The forearm of a palletizing robot hangs on one side of the lower arm. Datum: the elbow axis and the face of the elbow shaft's flange, with "out" away from the lower arm. That flange is 108 mm across, with a 60 mm spigot 8 mm long. Eight M8 screws on an 88 mm circle hold it, and an 8 mm dowel 44 mm above the axis clocks it.

The wrist axis is 1150 mm ahead. Its two taper roller bearings, 40 x 68 x 19 mm, have their cups' backs 36 and 42 mm out, and a 68 x 8 mm seal starts 7 mm out. The wrist shaft's flange, 92 mm across, turns in front of the seal and reaches 6 mm out. The tail pin, 30 mm thick, is 300 mm behind. The push rod loads it with up to 19.1 kN, 30.5 mm in from the datum; the pin's bearing parts end 8.5 mm in. An M12 screw from the outer side holds the pin.

Wrist and payload weigh 40 kg, and the elbow sees 1960 N m at peak. A 16 mm bundle of lines runs inside from elbow to wrist and must be reachable. Dusty hall; 120 a year.

Weight out here costs torque, and lines must run inside, so the arm is a hollow box: A356, sand-cast round a core and then machined. Near the elbow it is 110 mm wide and about 138 mm high, with 6 to 7 mm walls. At 1960 N m it sees about 16 MPa from upright bending. When the push rod bears 19.1 kN, 17.9 kN of it runs along the forearm, 85.5 mm beside the box's middle. That adds 15 MPa of sideways bending and 6 MPa of thrust, so the box sees about 37 MPa at the elbow; A356 yields at about 80 MPa even as cast. The closed box also resists the twist from hanging on one side.

The front ends in a 162 mm barrel. Its two cup seats are bored in line in one set-up, 0.05 mm under size, and back onto a common rib. At the tail, a boss reaches 8.5 mm in to the push rod's parts, and the pin's bore is 61 mm deep to spread the load in soft metal.

Two windows in the outer side let the core out and the fitter's hand in. Their covers lie in a seat 4 mm deep. Draft is 1.2°.

The part in CadQuery (millimetres):

```python
"""Forearm. x runs from the elbow axis to the wrist, y up, and z out along the elbow axis.

The face of the elbow shaft's flange, the brief's datum, is at z = 108. The far side is the one towards the lower arm.
"""

import math
import cadquery as cq


def polar(radius, angle, centre=(0, 0)):
    return (centre[0] + radius * math.cos(math.radians(angle)), centre[1] + radius * math.sin(math.radians(angle)))


def ring(circle, count, start=0, centre=(0, 0)):
    """Places on a bolt circle."""
    return [polar(circle / 2, start + 360 * k / count, centre) for k in range(count)]


def grid(across, high, centre=(0, 0)):
    """The four corners of a rectangle."""
    return [(centre[0] + i * across / 2, centre[1] + j * high / 2) for i, j in ((1, 1), (-1, 1), (-1, -1), (1, -1))]


def box(across, high, radius, centre=(0, 0)):
    """A rounded rectangle. An outline is a list of corner circles (x, y, radius), anticlockwise; a negative radius is hollow."""
    return [(*p, radius) for p in grid(across - 2 * radius, high - 2 * radius, centre)]


def sides(corners, inset=0):
    """For each corner of an outline: centre, radius, and the directions of the normals where its arc begins and ends."""
    normals = []
    for (x0, y0, r0), (x1, y1, r1) in zip(corners, corners[1:] + corners[:1]):
        normals.append(math.degrees(math.atan2(y1 - y0, x1 - x0) - math.acos((r0 - r1) / math.hypot(x1 - x0, y1 - y0))))
    return [((x, y), r - inset, normals[k - 1], normals[k - 1] + math.copysign((math.copysign(1, r) * (normals[k] - normals[k - 1])) % 360, r))
            for k, (x, y, r) in enumerate(corners)]


class Screws:
    """A set of screws: thread, places, and the depth to which their holes are tapped."""

    def __init__(self, size, places, depth=0):
        self.size = size
        self.places = places
        self.depth = depth


class Taper:
    """A taper roller bearing, as its data sheet gives it."""

    def __init__(self, bore, outside, width, cone, cup, roller, rollers, angle, lean, apex):
        self.bore = bore
        self.outside = outside
        self.width = width
        self.cone = cone
        self.cup = cup
        self.roller = roller
        self.rollers = rollers
        self.angle = angle  # of the cup's raceway
        self.lean = lean  # of the rollers
        self.apex = apex


class Clip:
    """A P-clip."""

    def __init__(self, bundle, wide, band, screw, reach):
        self.bundle = bundle
        self.wide = wide
        self.band = band  # with its lining
        self.screw = screw
        self.reach = reach  # from the bundle to the screw


PITCH = {3: 0.5, 4: 0.7, 5: 0.8, 6: 1, 8: 1.25, 10: 1.5, 12: 1.75, 16: 2}
TAP_DRILL = {3: 2.5, 4: 3.3, 5: 4.2, 6: 5, 8: 6.8, 10: 8.5, 12: 10.2, 16: 14}
CLEARANCE = {3: 3.4, 4: 4.5, 5: 5.5, 6: 6.6, 8: 9, 10: 11, 12: 13.5, 16: 18}
LEAD = 0.8  # lead-in of milled seats
EDGE = 0.5  # the break on machined edges that a hand meets
PRESS = 0.03
SEAT_PRESS = 0.05
DRAFT, BLEND = 1.2, 3  # of the castings
SLOPE = math.tan(math.radians(DRAFT))
COVER = 4
RUN_OUT = 3  # pitches of drilled hole under a thread
FOREARM = 1150
CRANK = 300  # also the forearm's tail
EARTH_R = 48
EARTH_BEARING = 60
EARTH_SCREW = Screws(6, [polar(EARTH_R, EARTH_BEARING)], 11)
ARM_CLIP = Clip(15, 12, 2.3, 5, 14.5)
GUIDE_CLIP = Clip(20, 12, 1.4, 5, 18)
CLIP_BOSS = (22, 10)
WRIST_BEND = 30
NIPPLE = Screws(6, [(0, 0)], 8)
PUSH_BEARING = (30, 62, 25, 36)
PUSH_FACE = 99.5
TAIL_SPIGOT = 60
PUSH_THREAD = Screws(12, [(0, 0)], 26)
FORE_FAR, FORE_NEAR, FORE_PARTING, FORE_WALL = 108, 218, 126, 6
BARREL_R = 81
FORE_OUTLINE = [(-179, -16, 16), (FOREARM - 72, -61, -12), (FOREARM, 0, BARREL_R), (790, -300, 400), (-179, 90, 16)]
TAIL_OUTLINE, TAIL_NEAR = [(-CRANK, 0, 33), (-150, -10, 16), (-150, 78, 16), (-296, 58, 30)], 188
TAIL_BOSS, ELBOW_LUG_R = 48, 70
ELBOW_PAD, BARREL_FLOOR, COVER_RIM = 132, 167, 202
COVER_SEAT = FORE_NEAR - COVER
COVER_START = 682
SERVICE_WINDOW = box(74, 92, 16, (743, 28))
SIDE_WINDOW = [(850, -5, 16), (FOREARM - 76, -48, -20), (FOREARM, 0, 55), (850, 58, 16)]
SERVICE_SCREWS = Screws(4, [(694, 24), (792, 24)], 12)
SIDE_SCREWS = Screws(4, [polar(65, 72, (FOREARM, 0)), polar(65, -98, (FOREARM, 0)), (820, -24), (820, 80)], 12)
COVER_STEP = box(20, 180, 4, (COVER_START + 10, 30))  # its left side is the step down to the covers' seat
AIR_SLOT = (1027, 186, 76, 18)  # in the underside: x, z, length, width
AIR_MOUTH = [(end * (AIR_SLOT[2] - AIR_SLOT[3]) / 2, 0, AIR_SLOT[3] / 2) for end in (-1, 1)]
NIPPLE_BEARING, NIPPLE_R, NIPPLE_BOSS = 104, 87, 18  # the wrist bearings' grease nipple, on a boss on top of the barrel
FOREARM_TOOLING = Screws(8, [(743, 4), (900, 26), (1045, 10)])  # in the far wall, under the two covers
FOREARM_CLIP_AT, FOREARM_CLIP_SEAT = (743, 28), FORE_FAR + FORE_WALL + CLIP_BOSS[1]  # under the service cover
FOREARM_CLIP_SCREW = Screws(ARM_CLIP.screw, [(FOREARM_CLIP_AT[0], FOREARM_CLIP_AT[1] + ARM_CLIP.reach)], FOREARM_CLIP_SEAT - FORE_FAR)
FOREARM_EARTH = Screws(EARTH_SCREW.size, [(758, -2)], FOREARM_CLIP_SEAT - FORE_FAR)  # on a boss beside the clip
BEND_LANE, GUIDE_AT = 169, FOREARM - 62  # the centre of the lines' bend into the wrist shaft; the guide holds them there, 6 mm off the cover's liner
GUIDE_SEAT, GUIDE_SCREW = BEND_LANE + WRIST_BEND - GUIDE_CLIP.bundle / 2 - GUIDE_CLIP.band, Screws(GUIDE_CLIP.screw, [(GUIDE_AT, GUIDE_CLIP.reach)], 12)
ELBOW_SPIGOT = (60, 8)
ELBOW_SCREWS = Screws(8, ring(88, 8, 22.5), ELBOW_PAD - FORE_FAR)
LUG_HOLES, LUG_HOLES_END = sorted(ELBOW_SCREWS.places, key=lambda at: at[1])[:2], ELBOW_PAD + 8  # the two that lie below the box are drilled through the lug
ELBOW_DOWEL, ELBOW_DOWEL_AT = 8, (0, 44)
WRIST_BEARING = Taper(40, 68, 19, 19, 14.5, 6.6, 22, 13.86, 12.36, -114.3)
WRIST_CONE, WRIST_SHOULDER, WRIST_PASS, BARREL_RECESS = 125, 150, 60, (98, 115)
WRIST_NIPPLE_Z = (WRIST_CONE + WRIST_BEARING.width + WRIST_SHOULDER) / 2


def outline(corners, z=0, inset=0):
    sketch = cq.Workplane("XY", origin=(0, 0, z))
    if len(corners) == 1:
        x, y, radius = corners[0]
        return sketch.moveTo(x, y).circle(radius - inset)
    arcs = [[polar(r, a, centre) for a in (a0, (a0 + a1) / 2, a1)] for centre, r, a0, a1 in sides(corners, inset)]
    sketch = sketch.moveTo(*arcs[-1][2])
    for start, middle, end in arcs:
        sketch = sketch.lineTo(*start).threePointArc(middle, end)
    return sketch.close()


def prism(corners, low, high, inset=0):
    return outline(corners, low, inset).extrude(high - low)


def slab(corners, low, high, parting, edge=0, inset=0):
    """An outline drawn both ways from a casting's parting, with draft and rounded edges."""
    ends = [end for end in (low, high) if end != parting]
    halves = [outline(corners, parting, inset).extrude(end - parting, taper=DRAFT) for end in ends]
    body = halves[0]
    for half in halves[1:]:
        body = body.union(half)
    if edge:
        body = body.edges().filter(lambda e: any(abs(e.Center().z - end) < 0.01 for end in ends)).fillet(edge)
    return body


def rim_break(corners, z, size=EDGE, frame=cq.Location()):
    """Chamfers the edges that lie along this outline in the face at z: the mouth of a recess, or a band beside the piece."""
    cutter = prism(corners, z - size - EDGE, z + 2 * size, -size - EDGE).edges("<Z").chamfer(size + 2 * EDGE)
    return cutter.newObject([cutter.val().moved(frame)])


def revolved(profile):
    """A solid from a closed (diameter, z) profile."""
    return cq.Workplane("XZ").polyline([(d / 2, z) for d, z in profile]).close().revolve(360, (0, 0, 0), (0, 1, 0))


def holes(places, z, steps, under=False, lead=0, frame=cq.Location()):
    """Stepped holes from a face: (diameter, depth) for each step, and a lead-in at the mouth."""
    profile, start = [(0, 0), (steps[0][0] + 2 * lead, 0)], lead
    for d, depth in steps:
        profile += [(d, -start), (d, -depth)] if start else [(d, -depth)]
        start = depth
    profile.append((0, -start))
    if under:
        profile = [(d, -height) for d, height in profile]
    tool = revolved(profile)
    return tool.newObject([tool.val().moved(frame * cq.Location((x, y, z))) for x, y in places])


def seat(at, z, steps, under=False):
    return holes([at], z, steps, under, LEAD)


def tapped(screws, z, under=False):
    return holes(screws.places, z, [(screws.size, screws.depth), (TAP_DRILL[screws.size], screws.depth + RUN_OUT * PITCH[screws.size])], under)


def radial(at, z, angle):
    """On a link's rim: z points out from a pivot's axis."""
    return cq.Plane(origin=(*at, z), xDir=(*polar(1, angle + 90), 0), normal=(*polar(1, angle), 0)).location


def grease_way(frame, outside, bore):
    return holes(NIPPLE.places, outside, [(NIPPLE.size, NIPPLE.depth), (TAP_DRILL[NIPPLE.size], outside - bore / 2 + 1)], frame=frame)


WRIST_NIPPLE = radial((FOREARM, 0), WRIST_NIPPLE_Z, NIPPLE_BEARING)


def nipple_boss(top):
    """From inside the barrel out to that radius."""
    start = BARREL_R - NIPPLE_BOSS
    return [(*polar(y, NIPPLE_BEARING + 90, polar(x, NIPPLE_BEARING, (FOREARM, 0))), r) for x, y, r in box(top - start, NIPPLE_BOSS, 3, ((top + start) / 2, 0))]


def forearm_body():
    return (
        slab(FORE_OUTLINE, FORE_FAR, FORE_NEAR, FORE_PARTING, 7)
        .union(slab(TAIL_OUTLINE, FORE_FAR, TAIL_NEAR, FORE_PARTING, 6))
        .union(slab([(0, 0, ELBOW_LUG_R)], FORE_FAR, FORE_PARTING + 10, FORE_PARTING, 4))
        .union(slab([(-CRANK, 0, TAIL_BOSS / 2)], PUSH_FACE, FORE_FAR, FORE_FAR))
        # the root of the tail's boss
        .edges(cq.selectors.BoxSelector((-CRANK - 1, -1, FORE_FAR - 1), (-CRANK + 1, 1, FORE_FAR + 1)))
        .fillet(BLEND)
        .union(slab(nipple_boss(NIPPLE_R + (WRIST_NIPPLE_Z - NIPPLE_BOSS / 2 - FORE_PARTING) * SLOPE), FORE_PARTING - 6, WRIST_NIPPLE_Z + NIPPLE_BOSS / 2, FORE_PARTING, 2))
    )


def forearm_room():
    """The cored inside and its two windows."""
    room = (
        slab(FORE_OUTLINE, FORE_FAR + FORE_WALL, FORE_NEAR - FORE_WALL, FORE_PARTING, 4, FORE_WALL + 1)
        .union(slab(TAIL_OUTLINE, FORE_FAR + FORE_WALL + 1, TAIL_NEAR - FORE_WALL - 1, FORE_PARTING, 4, FORE_WALL + 1))
        .cut(prism([(-CRANK - 6, 0, 34)], FORE_FAR, FORE_NEAR))
        .cut(prism([(0, 0, ELBOW_LUG_R - 10)], FORE_FAR, ELBOW_PAD))
        .cut(prism([(FOREARM, 0, BARREL_R)], FORE_FAR, BARREL_FLOOR))
    )
    for screw, top in ((FOREARM_CLIP_SCREW, FOREARM_CLIP_SEAT), (FOREARM_EARTH, FOREARM_CLIP_SEAT), (GUIDE_SCREW, GUIDE_SEAT)):
        room = room.cut(slab([(*screw.places[0], CLIP_BOSS[0] / 2)], FORE_FAR, top, FORE_FAR))
    room = room.cut(cq.Workplane("XY", origin=(COVER_START - 8, 0, COVER_RIM)).box(FOREARM, 300, 30, centered=(False, True, False)))
    for window in (SERVICE_WINDOW, SIDE_WINDOW):
        room = room.union(prism(window, COVER_RIM - 10, FORE_NEAR + 4))
    return room


def air_slot_face():
    """On the forearm's drafted underside, at the middle of its slot: z points out."""
    centre, radius, _, bearing = sides(FORE_OUTLINE)[0]
    (x0, y0), (u, v), (x, z, *_) = polar(radius, bearing, centre), polar(1, bearing), AIR_SLOT
    middle = (x, y0 - (u * (x - x0) + (z - FORE_PARTING) * SLOPE) / v, z)
    return cq.Location(middle, (0, 0, 1), bearing + 90) * cq.Location((0, 0, 0), (1, 0, 0), 90 - DRAFT)


cup, wrist = WRIST_CONE + WRIST_BEARING.width, (FOREARM, 0)
x, z, long, wide = AIR_SLOT
arm = (
    forearm_body()
    .cut(forearm_room())
    .cut(cq.Workplane("XY", origin=(COVER_START, 0, COVER_SEAT)).box(FOREARM, 300, 10, centered=(False, True, False)))
    .cut(tapped(SERVICE_SCREWS, COVER_SEAT))
    .cut(tapped(SIDE_SCREWS, COVER_SEAT))
    .cut(seat((0, 0), FORE_FAR, [(ELBOW_SPIGOT[0], ELBOW_PAD - FORE_FAR)], under=True))
    .cut(tapped(ELBOW_SCREWS, FORE_FAR, under=True))
    .cut(holes(LUG_HOLES, FORE_FAR, [(TAP_DRILL[ELBOW_SCREWS.size], LUG_HOLES_END - FORE_FAR)], under=True))
    .cut(holes([ELBOW_DOWEL_AT], FORE_FAR, [(ELBOW_DOWEL - PRESS, ELBOW_PAD - FORE_FAR)], under=True))
    .cut(seat((-CRANK, 0), PUSH_FACE, [(PUSH_BEARING[0], TAIL_SPIGOT + 1), (CLEARANCE[PUSH_THREAD.size], TAIL_NEAR - PUSH_FACE)], under=True))
    .cut(seat(wrist, FORE_FAR, [(BARREL_RECESS[0], BARREL_RECESS[1] - FORE_FAR)], under=True))
    .cut(seat(wrist, BARREL_RECESS[1], [(WRIST_BEARING.outside - SEAT_PRESS, cup - BARREL_RECESS[1]), (WRIST_PASS, WRIST_SHOULDER - BARREL_RECESS[1])], under=True))
    .cut(seat(wrist, BARREL_FLOOR, [(WRIST_BEARING.outside - SEAT_PRESS, BARREL_FLOOR - WRIST_SHOULDER)]))
    .cut(grease_way(WRIST_NIPPLE, NIPPLE_R, WRIST_PASS))
    .cut(tapped(FOREARM_CLIP_SCREW, FORE_FAR, under=True))
    .cut(tapped(FOREARM_EARTH, FORE_FAR, under=True))
    .cut(tapped(GUIDE_SCREW, GUIDE_SEAT))
    .cut(holes(FOREARM_TOOLING.places, FORE_FAR, [(CLEARANCE[FOREARM_TOOLING.size], FORE_WALL)], under=True, lead=EDGE))
    .cut(cq.Workplane("XZ", origin=(x, -36, z)).slot2D(long, wide).extrude(20))
    .cut(rim_break(AIR_MOUTH, 0, frame=air_slot_face()))
    .cut(rim_break(COVER_STEP, FORE_NEAR))
)

result = arm
```
